- Holds a sprung swivel castor at a front corner of a tow tractor.
- It spans between two upright walls. Measured outward from the swivel axis, their faces are 122 mm away on one side and 115.2 mm on the other. The wall at 122 mm, on the tractor's outer side, runs only from 8 mm behind the axis to 110 mm ahead of it; behind it is the opening for a removable side panel. The other wall backs the plate's whole width.
- The castor is fitted from below. Its flange is 100 mm square and 6 mm thick, with four 9 mm holes at 80 × 80 mm round the axis. Two 1.9 mm shims lie between flange and plate.
- Its wheel trails the swivel axis by 35 mm and can point any way.
- Worst load: a 1,200 N person stands 440 mm off the centreline and this castor, its wheel turned in to 270 mm, takes it all: 1,200 × 440 / 270 = 1,960 N upward.
- The castor is taken off to remove shims as the drive tyre wears, with no access from above.
- 240 a year.

With no access from above, the threads have to be in the plate itself. That points to thick plate: 7.94 mm S235, laser-cut, then drilled and tapped M8 in a jig. The thickness gives about six turns of thread.

The walls fix the length at 237.2 mm. I make it 124 mm wide, which leaves 12 mm beyond the castor's flange at each side.

As a beam resting on both walls it sees at most 1,960 × 237 / 4 = 116 Nm. On 124 × 7.94² / 6 = 1,300 mm³ that is 89 MPa. The trailing wheel adds 69 Nm, shared between the two sides, which brings it to about 115 MPa. The outer wall meets only 70 mm of the plate's width, though. If no more than that width worked, 116 + 69 / 2 = 150 Nm on 70 × 7.94² / 6 = 735 mm³ would make about 205 MPa, still under the 235 MPa at which the steel yields. S235 carries that without a rib, and welding the ends to the walls lowers it further.

The part in CadQuery (millimetres):

```python
"""Castor plate."""

import cadquery as cq


def grid(us, vs):
    return [(u, v) for u in us for v in vs]


def both(value):
    return (-value, value)


SHEET = 3.04
STRIP = 4.76
PLATE = 7.94
HALF = 430
INNER = HALF - SHEET
RIB_Y = 185
CASTOR_AT = (1200, 305)
CASTOR_SCREWS = grid(both(40), both(40))

result = (
    cq.Workplane("XY", origin=(0, RIB_Y + STRIP - CASTOR_AT[1], 0))
    .box(2 * 62, INNER - RIB_Y - STRIP, PLATE, centered=(True, False, True))
    .faces(">Z")
    .workplane(origin=(0, 0, 0))
    .pushPoints(CASTOR_SCREWS)
    .hole(8)
)
```
